The landing legs of a 6 kg aircraft have to join a flat 3 mm deck from below, and each must come off for replacement. Datum: the point where the leg's axis meets the deck's underside.

The leg is a 16 mm tube with a 1 mm wall. It leans 20 degrees from square, towards the aircraft's side. A 2.7 mm hole crosses it 14 mm from its end, in the plane of the lean. The deck has M3 clearance holes around the datum, 20 mm apart in the direction of the lean and 32 mm apart across it.

In a poor landing one leg takes the full 59 N, with the foot 80 mm out to the side: 4.7 N m at the deck. The leg must sit without play. We build 1,200 of these joints a year.

A slanting tube on a flat deck would need awkward angled cuts in metal. Moulded in PA6-GF30 along the leg's axis, the bore comes out straight and the flange simply lies 20 degrees aslant. The bolt holes don't follow the pull, so a jig drills them afterwards.

The leg stands on a flat seat 5 mm in and is held over 23 mm. The bore is 16.1 mm at the seat and widens with the draft. An 18 mm deep slit lets the M2.5 cross bolt draw the socket shut on the tube. A 7 mm wide rib gives that bolt flat ends 23 mm apart.

The 29 x 41 mm flange is 3 mm thick. Across its 20 mm bolt spacing, 4.7 N m pulls about 4,700 / 20 / 2 = 120 N on each of two M3 bolts. A 1.2 mm fillet eases the corner where socket meets flange.

The model, in build123d:

```python
"""Leg socket, drawn upside down: z runs from the datum down the leg's axis; the flange lies aslant."""

from math import cos, radians, tan
from build123d import *

M3_CLEAR = 3.2
M25_CLEAR = 2.7
DRAFT = 0.6
LEG_D = 16
LEG_LEAN = 20
TUBE_WALL = 1
LEG_HOLE = 14  # cross bolts, from each end of the tube
SOCKET_D, SOCKET_SEAT, SOCKET_LENGTH, SOCKET_FLAT = 21, 5, 28, 23
SOCKET_BORE, SOCKET_SLIT = 16.1, (1.6, 18)  # the leg stands on the flat seat, and the cross bolt draws the slit socket shut on it, draft and all
SOCKET_FLANGE, SOCKET_BOLTS, SOCKET_RIB, SOCKET_ROOT_R = (29, 41, 3), (20, 32), 7, 1.2
SIDES = (-1, 1)


def quartered(points):
    return [(sx * x, sy * y) for x, y in points for sx in SIDES for sy in SIDES]


def grid(size, about=(0, 0)):
    return [(about[0] + x, about[1] + y) for x, y in quartered([(size[0] / 2, size[1] / 2)])]


FLANGE_PLANE = Plane.XY.rotated((0, LEG_LEAN, 0))
drilled = True

length, width, thick = SOCKET_FLANGE
draft = tan(radians(DRAFT))
bolt_z = SOCKET_SEAT + LEG_HOLE
with BuildPart() as socket:
    with BuildSketch(Plane.XY.offset(-SOCKET_SEAT)):
        Circle(SOCKET_D / 2 + (SOCKET_LENGTH + SOCKET_SEAT) * draft)
    extrude(amount=SOCKET_LENGTH + SOCKET_SEAT, taper=DRAFT)
    split(bisect_by=FLANGE_PLANE.offset(1), keep=Keep.TOP)
    for z, inset in ((0, 0), (thick / cos(radians(LEG_LEAN)), 0.1)):
        with BuildSketch(Plane((0, 0, z), FLANGE_PLANE.x_dir, FLANGE_PLANE.z_dir)):
            RectangleRounded(length - 2 * inset, width - 2 * inset, 4.5 - inset)
    loft(ruled=True)
    fillet(socket.faces().filter_by(FLANGE_PLANE).sort_by(Axis((0, 0, 0), FLANGE_PLANE.z_dir))[-1].inner_wires()[0].edges(), SOCKET_ROOT_R)
    with BuildSketch(Plane.XY.offset(-SOCKET_SEAT)):
        Rectangle(SOCKET_FLAT + 2 * (bolt_z + SOCKET_SEAT) * draft, SOCKET_RIB)
    extrude(amount=SOCKET_LENGTH + SOCKET_SEAT, taper=DRAFT)
    split(bisect_by=FLANGE_PLANE, keep=Keep.TOP)
    with BuildSketch(Plane.XZ):
        bore, inner = SOCKET_BORE / 2, LEG_D / 2 - TUBE_WALL
        mouth = bore + (SOCKET_LENGTH - SOCKET_SEAT) * draft
        Polygon((0, -SOCKET_SEAT), (inner - 4 * SOCKET_SEAT * draft, -SOCKET_SEAT), (inner, SOCKET_SEAT), (bore, SOCKET_SEAT),
                (mouth, SOCKET_LENGTH - 0.6), (mouth + 0.6, SOCKET_LENGTH), (0, SOCKET_LENGTH), align=None)
    revolve(axis=Axis.Z, mode=Mode.SUBTRACT)
    with BuildSketch(Plane.XZ), Locations((0, SOCKET_LENGTH)):
        Trapezoid(SOCKET_SLIT[0] + 2 * SOCKET_SLIT[1] * draft, SOCKET_SLIT[1], 90 - DRAFT, rotation=180, align=(Align.CENTER, Align.MIN))
    extrude(amount=SOCKET_D, both=True, mode=Mode.SUBTRACT)
    if drilled:
        with Locations(*[FLANGE_PLANE.location * Pos(x, y, thick + 1) for x, y in grid(SOCKET_BOLTS)]):
            Hole(M3_CLEAR / 2, thick + 2)
        with Locations(Pos(0, 0, bolt_z) * Rot(0, 90, 0)):
            Hole(M25_CLEAR / 2)

result = socket.part
```
